Please design the bed of a desktop pen plotter: it carries the page and holds the frame together. Datum: centre of its top face, x forward, y across, z up.

- Two 20 x 20 profiles, 299 long, run along x at y ±172.5, axes at z −10. A shim of about 1 fills the gap between each one's front end and the bed. Each end has an M5 screw on the axis and two 2 mm dowels, 7.5 to either side and 7.5 below. Each profile must shift 0.5 sideways.
- A belt 6 x 1.4 leaves each profile's ends 7.7 above its axis; at the rear, two M3 screws flank it, 14 apart.
- Wheels of 15.2, axles 16 below the profiles' axes, end their run against the bed.
- M4 legs: (±125, ±130). Board, M3: x −137.5 and −81.5, y −79 and 33. Cable grommet for a 20 hole: (−115, 57). Clip rivets, 3.2: (12, 153), (72, 153).
- Magnets hold the page, which is laid by a 20 mm scale.

One profile end may lift 97 N. Hands touch the edges. 2,000 a year, under 1.5 kg.

Magnets must grip anywhere, so the bed is steel; 1.5 mm sheet keeps it under 1.5 kg. It is laser-cut and folded down at front and rear, so that one piece gives the table and both end walls 300 apart.

The flanges are 9 deep and widen into ears 22 deep, which reach round the profiles' ends and down to where the lower wheels strike. The M5 and dowel holes are level slots with 0.5 of travel each way; height stays fixed. The belt's window is 7 wide, which gives the belt the same 0.5.

At the ear's root, 97 N acts 11.5 out on a section 18 x 1.5: 1,116 / 81 = 14 MPa. Reliefs beside each bend let the ears stay flat.

The scale is engraved 0.3 wide and 0.3 deep, to be filled flush after painting so that a pen doesn't feel it. Edges within reach are chamfered 0.3 before painting. That takes in the ears' inner top corners, which stand up to 1 above the table, and the side edges of the bends: left square, both would meet the hand. The reliefs stay square; at 1.5 wide they are too narrow for a finger. Holes for clinched studs and standoffs are drilled to size.

The part in FreeCAD (millimetres):

```python
"""Bed. Steel sheet, top at z = 0, folded down at front and rear."""

import math
import FreeCAD as App
import Part
from FreeCAD import Vector

PROFILE = 20
RAIL_Y = 172.5
DOWEL_CORNER = 7.5
DOWEL_HOLE = 2.1
DOWELS_AT = [(-DOWEL_CORNER, -DOWEL_CORNER), (DOWEL_CORNER, -DOWEL_CORNER)]
SHEET, BEND_R, BED_LENGTH = 1.5, 1.5, 300
BED_HALF = RAIL_Y - PROFILE / 2 - SHEET
FLANGE, EAR_DEPTH, EAR_RIM, EAR_IN, EAR_SLANT, RELIEF_DEPTH = 9, 22, 1, 147, 9, 4
EAR_R, EDGE_BREAK = 1.5, 0.3  # cut edges are broken on both faces of flanges and ears, and on top along the rails and round the bends
BREAK_FROM = BED_HALF + SHEET + 2 * EDGE_BREAK  # just beyond the reliefs
EAR_HOLE, RAIL_FLOAT = 5.5, 0.5  # level slots let each rail move this far either way, to suit the width of the bridge that rolls on both
GRID_CORNER, GRID_PITCH, GRID_FIELDS, GRID_LINE, GRID_DEPTH = (-79, -156), 20, (11, 15), 0.3, 0.3
GROMMET_AT = (-115, 57)
GROMMET_HOLE = 20
LEG_X = 125
LEG_Y = 130
STUD = 4
AXLE_Y = 16
WHEEL_D = 15.2
BELT_BACK = 0.63
BELT_TOOTH = 0.75
BELT_TOP = AXLE_Y - WHEEL_D / 2 - 0.03  # the belt's back, above the middle of its rail
BELT_MID = BELT_TOP - (BELT_BACK + BELT_TOOTH) / 2
EAR_WINDOW = (7, 2.2)
JACK_SPAN = 14
JACK_HOLE = 3.2
CLIP_X = 42
CLIP_Y = 153
CLIP_RIVETS = 60
RIVET_HOLE = 3.3
BOARD_AT = (-109.5, -23)
BOARD_HOLES = (112, 56)
STANDOFF_D = 4.2


def rounded(corners):
    """A face from its corners in order, each a point and the radius that rounds it."""
    spans = []
    for i, (p, r) in enumerate(corners):
        u = (corners[i - 1][0] - p).normalize()
        v = (corners[(i + 1) % len(corners)][0] - p).normalize()
        half = u.getAngle(v) / 2
        reach = r / math.tan(half)
        middle = p + (u + v).normalize() * (r / math.sin(half) - r)
        spans.append((p + u * reach, middle, p + v * reach, r))
    edges = []
    for i, (start, middle, end, r) in enumerate(spans):
        last = spans[i - 1][2]
        if last.distanceToPoint(start) > 1e-6:
            edges.append(Part.LineSegment(last, start).toShape())
        if r:
            edges.append(Part.Arc(start, middle, end).toShape())
    return Part.Face(Part.Wire(edges))


def mirrored(half):
    """An outline that is symmetric about the vertical axis, from its right half; each corner has its radius."""
    return [*half, *[(-x, y, r) for x, y, r in reversed(half)]]


def slot(y, z, d):
    """A level slot through an end wall, for a hole of this diameter."""
    a, b, r = y - RAIL_FLOAT, y + RAIL_FLOAT, d / 2
    wire = Part.Wire([
        Part.LineSegment(Vector(0, a, z - r), Vector(0, b, z - r)).toShape(),
        Part.Arc(Vector(0, b, z - r), Vector(0, b + r, z), Vector(0, b, z + r)).toShape(),
        Part.LineSegment(Vector(0, b, z + r), Vector(0, a, z + r)).toShape(),
        Part.Arc(Vector(0, a, z + r), Vector(0, a - r, z), Vector(0, a, z - r)).toShape(),
    ])
    return Part.Face(wire).extrude(Vector(SHEET, 0, 0))


def belt_way(y, z, window, jacked):
    """The belt's window in an end wall, about the profile's axis; beside it, the holes that guide a tensioner's jack screws."""
    z += BELT_MID
    w, h = window[0] / 2, window[1] / 2
    points = [(y - w, z - h), (y + w, z - h), (y + w, z + h), (y - w, z + h)]
    way = [rounded([(Vector(0, *p), 0.4) for p in points]).extrude(Vector(SHEET, 0, 0))]
    if jacked:
        for i in (-1, 1):
            way.append(Part.makeCylinder(JACK_HOLE / 2, SHEET, Vector(0, y + i * JACK_SPAN / 2, z), Vector(1, 0, 0)))
    return way


def flange_blank():
    """One end flange below its bend, with the ears that carry the rails; z = 0 is the bed's top."""
    root, outer, ear_top = -SHEET - BEND_R, RAIL_Y + PROFILE / 2 + EAR_RIM, BED_HALF + SHEET
    low = [(EAR_IN - EAR_SLANT, -FLANGE, 4), (EAR_IN, -EAR_DEPTH, 4), (outer, -EAR_DEPTH, EAR_R), (outer, EAR_RIM, EAR_R), (ear_top, EAR_RIM, EAR_R)]
    relief = [(ear_top, -RELIEF_DEPTH, 0.6), (BED_HALF, -RELIEF_DEPTH, 0.6)]
    outline = mirrored([*low, *relief, (BED_HALF, root, 0)])
    return rounded([(Vector(0, y, z), r) for y, z, r in outline]).extrude(Vector(SHEET, 0, 0))


def end_flange(jacked):
    """Its edge is chamfered from the inner top corner of one ear round to that of the other; the root and the narrow reliefs beside it stay square."""
    blank = flange_blank()
    broken = blank.makeChamfer(EDGE_BREAK, [e for e in blank.Edges if abs(e.CenterOfMass.x - SHEET / 2) > SHEET / 4])
    square = Part.makeBox(SHEET, 2 * BREAK_FROM, 2 * SHEET, Vector(0, -BREAK_FROM, -RELIEF_DEPTH - SHEET))
    flange = broken.cut(square).fuse(blank.common(square)).removeSplitter()
    holes = []
    for y in (-RAIL_Y, RAIL_Y):
        z = -PROFILE / 2
        holes.append(slot(y, z, EAR_HOLE))
        holes += belt_way(y, z, EAR_WINDOW, jacked)
        holes += [slot(y + dy, z + dz, DOWEL_HOLE) for dy, dz in DOWELS_AT]
    return flange.cut(holes)


LEGS_AT = [(x, y) for x in (-LEG_X, LEG_X) for y in (-LEG_Y, LEG_Y)]
STANDOFFS_AT = [(BOARD_AT[0] + i * BOARD_HOLES[1] / 2, BOARD_AT[1] + j * BOARD_HOLES[0] / 2) for i in (-1, 1) for j in (-1, 1)]
CLIP_HOLES_AT = [(CLIP_X + i * CLIP_RIVETS / 2, CLIP_Y) for i in (-1, 1)]
BED_HOLES = [(GROMMET_AT, GROMMET_HOLE), *[(p, RIVET_HOLE) for p in CLIP_HOLES_AT]]
CLINCH_HOLES = [*[(p, STUD) for p in LEGS_AT], *[(p, STANDOFF_D) for p in STANDOFFS_AT]]  # drilled, to +0.08


def grid_lines():
    """The scale by which the page is laid, as one solid to engrave. Its border is two lines wide."""
    (x0, y0), (nx, ny) = GRID_CORNER, GRID_FIELDS
    border, field = 1.5 * GRID_LINE, GRID_PITCH - GRID_LINE
    plate = Part.makeBox(nx * GRID_PITCH + 2 * border, ny * GRID_PITCH + 2 * border, GRID_DEPTH, Vector(x0 - border, y0 - border, -GRID_DEPTH))
    fields = [
        Part.makeBox(field, field, GRID_DEPTH, Vector(x0 + i * GRID_PITCH + GRID_LINE / 2, y0 + j * GRID_PITCH + GRID_LINE / 2, -GRID_DEPTH))
        for i in range(nx)
        for j in range(ny)
    ]
    return plate.cut(fields)


front, rear, root = end_flange(False), end_flange(True), SHEET + BEND_R
inner, outer = BED_LENGTH / 2, BED_LENGTH / 2 + SHEET
section = mirrored([(inner, -SHEET, BEND_R), (inner, -root, 0), (outer, -root, 0), (outer, 0, root)])
bed = rounded([(Vector(x, -BED_HALF, z), r) for x, z, r in section]).extrude(Vector(0, 2 * BED_HALF, 0))

# The upper edge of each side, with the outside of both bends
upper = [e for e in bed.Edges if abs(abs(e.CenterOfMass.y) - BED_HALF) < 1e-3 and e.CenterOfMass.z > 0.1 - SHEET]
bed = bed.makeChamfer(EDGE_BREAK, upper)

front.translate(Vector(BED_LENGTH / 2, 0, 0))
rear.translate(Vector(-BED_LENGTH / 2 - SHEET, 0, 0))
bed = bed.fuse([front, rear]).removeSplitter()

bed = bed.cut([Part.makeCylinder(d / 2, 2 * SHEET, Vector(x, y, -2 * SHEET)) for (x, y), d in BED_HOLES + CLINCH_HOLES])
bed = bed.cut(grid_lines())

result = bed
Part.show(result)
```
